Between a pouch cell and the electronics above it, a small quadcopter needs a barrier that can't be rubbed through by five 0.6 mm leads lying on it; 200,000 a year. From the craft's centre, the cell's top is 18 × 19 mm, centred at y 1.1, with edges rounded by 1.5 mm, and the leads rise at its rear edge. A steel-cased socket, 7.5 mm wide about y 0, begins at x 9.8 and hangs to 0.25 mm above the level of the cell's top, and there are posts to avoid: 4.9 mm ones at (±12.1, ±7.1) and 1.8 mm ones at (10.5, −5.1) and (−10.5, 5.1).

Only 0.25 mm is free under the socket, so the barrier is self-adhesive PET 0.1 mm thick, cut with a steel-rule die. That leaves 0.15 mm.

The main field is 19 × 17 mm. It stands 0.5 mm beyond the cell on each side and stops 0.1 mm short of the small posts. Its rear edge ends where the cell's rounding begins, clear of the rising leads.

A tongue 8 mm wide runs on to x 12, under the inner 2.2 mm of the socket. It is a little wider than the 7.5 mm steel case, and passes the post at y −5.1 with 0.2 mm to spare.

The part in build123d (millimetres):

```python
"""Insulating film. The origin is the centre of the main field's underside, at y 0.6 from the craft's centre; the rear is toward +y."""

from build123d import *

play = 0.1
bulkhead_y, bulkhead_t = -9.55, 1.05  # front face and root of the wall between camera and cell
cell_size, cell_round = (18, 19, 8.5), 1.5  # the bare pouch 851819
pad_round = 1
film_size, film_tongue = (19, 17, 0.1), (12, 8)  # between the cell and all that is above it; the tongue runs on under the charging socket
cell_y = bulkhead_y + bulkhead_t + play + cell_size[1] / 2
film_y = cell_y - cell_round / 3

with BuildPart() as film:
    with BuildSketch() as outline:
        Rectangle(*film_size[:2])
        with Locations((0, -film_y)):
            Rectangle(*film_tongue, align=(Align.MIN, Align.CENTER))
        fillet(outline.vertices(), pad_round / 2)
    extrude(amount=film_size[2])

result = film.part
```
